Under a buoy's spar, a short stem holds a damping plate. This part is the stem's column, between two steel end plates. One is needed a year.

- Datum: the lower end plate's upper face, on the axis.
- The upper end plate's lower face is 235.9 mm above it.
- The end plates are 165 mm across below and 114 mm above, both 9.5 mm thick and weldable.
- A long M20 bolt runs up the middle and draws the whole stem against the spar. It meets a coupling nut, 30 mm across flats, that hangs down inside the column from the top.
- Working load: 800 N along the axis, both ways, once a wave.
- Permanently in sea water.

The bolt pulls and the column pushes back, so this part mostly sees compression from tightening. It has to be hollow and let the coupling nut in, which is 34.6 mm across its corners.

Stock 1.5-inch schedule 40 pipe suits: 48.3 mm outside, a 3.7 mm wall and a 40.9 mm bore. That leaves about 3 mm round the nut. Its section is 518 mm², so each 10 kN of bolt tension makes 19 MPa, and the 800 N of pumping adds under 2.

Mild steel welds directly to the end plates. The pipe is sawn square to 235.9 mm, so that its ends bear on the plates and the welds don't carry the bolt's pull. Paint goes on after welding, to cover the beads too.

The part in CadQuery (millimetres):

```python
"""Stem tube."""

import cadquery as cq

SPAR_L = 4572
HOUSING_L = 457
FLANGE_STOP = 14
GASKET_GAP = 2.5
HEAD_Z = 6084  # upper face of the flange at the spar's head, above the buoy's lowest point
SPAR_Z = HEAD_Z - FLANGE_STOP - SPAR_L
JOINT_Z = SPAR_Z - FLANGE_STOP
HOUSING_TOP_Z = JOINT_Z - GASKET_GAP
TEE_Z = HOUSING_TOP_Z - FLANGE_STOP - HOUSING_L / 2
FOOT_Z = TEE_Z - HOUSING_L / 2 - FLANGE_STOP
CAP_T = 19.05
CAP_Z = FOOT_Z - GASKET_GAP - CAP_T
PIPE_D = 48.3
PIPE_WALL = 3.7
PLATE_T = 9.53
STEM_Z = 720
STEM_L = CAP_Z - STEM_Z - 2 * PLATE_T
outside = PIPE_D
bore = PIPE_D - 2 * PIPE_WALL
length = STEM_L

result = cq.Workplane("XY").circle(outside / 2).circle(bore / 2).extrude(length)
```
